The top edge of a windshield door's pane sits in a metal channel, and this part goes between them.

- Glass: 4.8 mm thick, reaching 10 mm into the channel.
- Channel: 8.8 mm wide, 13 mm deep, 594 mm long between two end walls, open downward. The arms on either side are 2 mm thick.
- Glass must touch no metal, in wind of 2.4 kPa from either side.
- Rain running down the outside must not get into the channel.
- Fitting is by hand: the part goes onto the glass first, then the channel is tapped down over it. It must not be pushed up into the channel.
- Sun, salt spray, −20 to 70 °C.
- 5,000 a year.

Sealing asks for pressure on the glass, while fitting by hand asks for little force. Ribs reconcile the two. The part is a U of extruded EPDM, which stands sun and salt, cut to length.

Its walls are 1.4 mm thick. Each outer side has three ribs, 1.2 mm wide and 3.5 mm apart, that reach 2.5 mm from the glass. The channel leaves 2 mm, so they are squeezed by 0.5 mm, or 20 %. They can bend into the spaces between them as the channel slides on; a solid wall of that thickness could not.

Below the channel each side swells to a lip, 4 mm high and 3.5 mm thick. It catches under the arm, so the gasket can't ride up, and it covers the joint from rain. The web over the glass edge is also 1.4 mm and stays 1.6 mm clear of the channel's roof.

At 595 mm the gasket is 1 mm longer than its space, so both ends press on the walls.

The model, in FreeCAD:

```python
"""Header gasket."""

import FreeCAD as App
import Part
from FreeCAD import Vector

WIDTH = 600
LIP = 3
GLASS_T = 4.8
INNER_L = WIDTH - 2 * LIP  # between the channel's end walls
CHANNEL_H = 13
GLASS_BITE = 10
GASKET_LIP_H, GASKET_LIP_T = 4, 3.5
GASKET_GAP, GASKET_WALL, GASKET_SQUEEZE = 2, 1.4, 0.5
RIB_W, RIB_PITCH, RIBS = 1.2, 3.5, 3
END_SQUEEZE = 0.5  # the gasket is cut long, so that each end presses
GASKET_L = INNER_L + 2 * END_SQUEEZE


def bar(width, height, z):
    """Bar of the gasket's length, centred on x and y, with its underside at z."""
    return Part.makeBox(GASKET_L, width, height, Vector(-GASKET_L / 2, -width / 2, z))


def rib(tip, z):
    """Round-edged rib that reaches tip on both sides, centred at height z."""
    x, r = -GASKET_L / 2, RIB_W / 2
    y = tip - r
    a, b = Vector(x, -y, z - r), Vector(x, y, z - r)
    c, d = Vector(x, y, z + r), Vector(x, -y, z + r)
    outline = Part.Wire([
        Part.LineSegment(a, b).toShape(),
        Part.Arc(b, Vector(x, tip, z), c).toShape(),
        Part.LineSegment(c, d).toShape(),
        Part.Arc(d, Vector(x, -tip, z), a).toShape(),
    ])
    return Part.Face(outline).extrude(Vector(GASKET_L, 0, 0))


def make_gasket():
    """Ribbed U with a lip under each arm of the header; its ribs are drawn unsqueezed."""
    wall, tip = GLASS_T / 2 + GASKET_WALL, GLASS_T / 2 + GASKET_GAP + GASKET_SQUEEZE
    height = GLASS_BITE + GASKET_WALL
    ribs = [rib(tip, height / 2 + (i - (RIBS - 1) / 2) * RIB_PITCH) for i in range(RIBS)]

    lips = bar(GLASS_T + 2 * GASKET_LIP_T, GASKET_LIP_H, -GASKET_LIP_H)
    lower_edges = [
        e for e in lips.Edges
        if e.Length > GASKET_L - 1 and e.CenterOfMass.z < -GASKET_LIP_H / 2
    ]
    lips = lips.makeFillet(GASKET_LIP_T - 1, lower_edges)

    body = lips.multiFuse([bar(2 * wall, height, 0)] + ribs)
    glass = bar(GLASS_T, 2 * CHANNEL_H, GLASS_BITE - 2 * CHANNEL_H)
    return body.cut(glass).removeSplitter()


gasket = make_gasket()

result = gasket
Part.show(result)
```
